The navigation computer of a delivery robot hangs between two upright bracing sheets in the robot's frame. This part carries it there.

Datum: the middle of the computer's underside.
- The computer weighs 1.1 kg. Its foot flange is 178 × 90 mm, with four holes for M4 screws on 164 × 70 mm, driven from above.
- The bracing sheets' inner faces stand 110 mm to each side. Each has two 4.5 mm holes, 30 mm before and behind the middle and 15 mm above the datum, for short M4 screws from outside.
- Frame posts leave 120 mm of depth, centred.
- Fitters reach the computer from above and the sides only, so no loose nuts.
- 2,000 a year, indoors.

A shallow U does the whole job: a floor under the computer and a wall against each bracing sheet. It is cut from 2 mm DC01 and bent twice, so that the walls' outer faces stand 220 mm apart.

The floor is 96 mm deep. That leaves 13 mm of sheet beyond the screw rows, and 12 mm to the posts at either end. Even with the whole 11 N in the middle, it would sag by 11 × 220³/(48 × 210,000 × 64) = 0.18 mm. The walls rise 24 mm, 9 mm past their screws.

An M4 thread in 2 mm of sheet would have fewer than three turns. All eight holes are therefore 5.4 mm, for pressed-in nuts. The screws then go in from above and from outside, with nothing to hold behind.

Screwed to both sides, the tray also ties the two bracing sheets together.

The part in FreeCAD (millimetres):

```python
"""Computer tray."""

import FreeCAD as App
import Part
from FreeCAD import Vector

SHEET = 2
POST = 20
POST_X = 100
GUSSET_X = POST_X + POST / 2
GUSSET_Z = 455
COMPUTER_Z = 440
COMPUTER_HOLES = (164, 70)
CRADLE_PITCH = 60
CLINCH = {3: 4.2, 4: 5.4}       # holes for self-clinching nuts
SIDES = (1, -1)


def grid(dx, dy):
    return [(i * dx / 2, j * dy / 2) for j in SIDES for i in SIDES]


def rounded_block(x, bottom, top, width, radius):
    """A block from -x to x, centred in y, with its two long bottom edges rounded."""
    block = Part.makeBox(2 * x, width, top - bottom, Vector(-x, -width / 2, bottom))
    edges = [e for e in block.Edges
             if abs(e.CenterOfMass.z - bottom) < 1e-6 and abs(e.CenterOfMass.y) < 1e-6]
    return block.makeFillet(radius, edges)


def folded(x, top, t, width, radius=1):
    """A U-shaped strip t thick, its floor's upper face at z = 0, bent with an inside radius of radius x t."""
    outer = rounded_block(x, -t, top, width, (radius + 1) * t)
    inner = rounded_block(x - t, 0, top + t, width, radius * t)
    return outer.cut(inner)


z, t = GUSSET_Z - COMPUTER_Z, SHEET
tray = folded(GUSSET_X, z + 9, t, 96)

holes = [Part.makeCylinder(CLINCH[4] / 2, 2 * GUSSET_X,
                           Vector(-GUSSET_X, s * CRADLE_PITCH / 2, z), Vector(1, 0, 0))
         for s in SIDES]
holes += [Part.makeCylinder(CLINCH[4] / 2, t, Vector(px, py, -t))
          for px, py in grid(*COMPUTER_HOLES)]

result = tray.cut(holes).removeSplitter()
Part.show(result)
```
